A thermal camera of up to 1 kg has to sit on the centre line of its housing, 30 mm above the housing's inner floor. Design the support between them.

Datum: the front screw. Three M5 screws come up through the floor, at 0, 42 and 84 mm along the centre line, and go into threads in the camera's base. The base is flat, 52 mm wide, and runs from 19 mm ahead of the datum to 101 behind. The floor is flat over 70 mm of width. The camera's middle is 40 mm above its base.

The support must keep the line of sight steady while the robot drives, and all three screws must be able to pull tight. The housing is dry and sealed, and tilts from 35° down to 95° up. 200 robots a year, one in each.

The gap is exactly 30 mm and both faces are flat, so a solid bar is enough: flat bar of 6061, 30 x 20 mm, sawn to length and drilled. The stock's own size gives the height, and nothing needs milling.

At 110 mm the bar runs 13 mm past the outer screws and supports the base over nearly its whole length. Three 5.5 mm holes go straight through, so the screws clamp floor, bar and camera in one stack. The bar itself needs no threads.

A width of 20 mm is enough against tipping. At a sideways jolt of 1 g, 9.8 N acts 70 mm above the floor. On a half width of 10 mm, the three screws share 69 N.

The part in CadQuery (millimetres):

```python
"""Thermal riser. The front screw, the brief's datum, lies at y = -76; the camera looks toward -y, and z = 0 is the housing's inner floor."""

import cadquery as cq

CLEAR = {3: 3.4, 4: 4.5, 5: 5.5, 6: 6.6, 8: 9}
THERMAL_SCREWS, RISER = (-76, -34, 8), (20, 30, 110)

w, h, l = RISER
riser = (
    cq.Workplane("XY")
    .center(0, THERMAL_SCREWS[1])
    .rect(w, l)
    .extrude(h)
    .faces(">Z")
    .workplane(origin=(0, 0, h))
    .pushPoints([(0, y) for y in THERMAL_SCREWS])
    .hole(CLEAR[5])
)

result = riser
```
